This part carries the battery and cameras of a small quadcopter on four soft springs, which take M2 screws at x, y = ±30.05 mm from the centre (nose toward -y). A pack of 60 x 24 mm lies crosswise at y = 8, held by a 10 x 2 mm strap that passes down at y = -5 and 21; 2 mm screws from below hold a lens mount at (±13, -18.8) and (±4.5, -21), and a camera board at (±6.5, -14.5) and (±11, 31). A 7 mm ribbon drops through at y = -11.5, a 14 x 13 mm transmitter is taped on at y = 29.5, and the mount's nose hangs down from y = -24.8 forward. Rubber stops wait below, 30 mm out on the diagonals. All told 87 g rides on the springs, and landings reach 10 g; 1,000 a year.

Everything screws, straps or tapes to one level, so a flat plate does it: 7075-T6, 1.5 mm thick, laser-cut, tumbled and anodised. The body is 31 mm wide. It ends at y = -24.5, just short of the mount's nose, and at y = 36, where the transmitter ends.

Arms 5 mm wide run along the diagonals to the springs and land on the stops. At 10 g each takes 2.1 N on a free length of 20.6 mm: 44 / 1.88 = 23 MPa, with less than 0.1 mm of bending, so the springs do the moving.

Under the pack a window of 23 x 18 mm saves weight. The two 4 mm strips beside it see at most 4.3 N x 47 mm / 3.0 mm³ = 67 MPa, still low for this alloy. The strap gets slots of 12.5 x 2.5 mm, and the ribbon one of 10 x 2.5 mm, wide enough to thread it without a crease. Inside corners of the outline have 1.5 mm radii.

The part in CadQuery (millimetres):

```python
"""Deck."""

import math
import cadquery as cq

DIAGONAL = 85
HALF = DIAGONAL / 2 / math.sqrt(2)
CORNERS = [(-1, 1), (-1, -1), (1, -1), (1, 1)]  # the springs: rear right, front right, front left, rear left
AXES = [(sx * HALF, sy * HALF) for sx, sy in CORNERS]
M2_CLEAR = 2.2
DECK_T, DECK_W, DECK_FRONT, DECK_REAR, DECK_ARM = 1.5, 31, -24.5, 36, 5
INNER_R = 1.5  # inside corners of the outline, and the body's own four corners
DECK_WINDOW = (23, 18)  # saves weight under the pack
RIBBON_SLOT, RIBBON_Y = (10, 2.5), -11.5
PACK = (60, 24, 17)
PACK_Y = 8
STRAP_T = 2
STRAP_SLOT = (12.5, 2.5)
STRAP_YS = [PACK_Y + s * (PACK[1] + STRAP_T) / 2 for s in (-1, 1)]
LEG_X = 13
LEG_Y = -18.8
FOOT_SCREWS = [(-4.5, -21), (4.5, -21)]
MAIN_SCREWS = [(-6.5, -14.5), (6.5, -14.5), (-11, 31), (11, 31)]

LEG_SCREWS = [(-LEG_X, LEG_Y), (LEG_X, LEG_Y)]
DECK_HOLES = [*AXES, *LEG_SCREWS, *FOOT_SCREWS, *MAIN_SCREWS]


def rounded_plate(width, length, radius, y):
    """A plate of the deck's thickness with rounded corners, centred on (0, y)."""
    return (
        cq.Workplane("XY", origin=(0, y, 0))
        .rect(width, length)
        .extrude(DECK_T)
        .edges("|Z")
        .fillet(radius)
    )


deck = rounded_plate(DECK_W, DECK_REAR - DECK_FRONT, INNER_R, (DECK_FRONT + DECK_REAR) / 2)
for turn in (45, -45):
    deck = deck.union(cq.Workplane("XY").slot2D(DIAGONAL + DECK_ARM, DECK_ARM, turn).extrude(DECK_T))

# inside corners, where the arms leave the sides of the body
arm_reach = DECK_W / 2 + DECK_ARM
deck = (
    deck.edges("|Z")
    .edges(cq.selectors.BoxSelector((-DECK_W / 2 - 1, -arm_reach, -1), (DECK_W / 2 + 1, arm_reach, DECK_T + 1)))
    .fillet(INNER_R)
)

deck = deck.cut(rounded_plate(*DECK_WINDOW, 3, PACK_Y))
deck = (
    deck.faces(">Z")
    .workplane(origin=(0, 0, 0))
    .pushPoints([(0, y) for y in STRAP_YS])
    .slot2D(*STRAP_SLOT)
    .cutThruAll()
    .pushPoints([(0, RIBBON_Y)])
    .slot2D(*RIBBON_SLOT)
    .cutThruAll()
    .pushPoints(DECK_HOLES)
    .circle(M2_CLEAR / 2)
    .cutThruAll()
)

result = deck
```
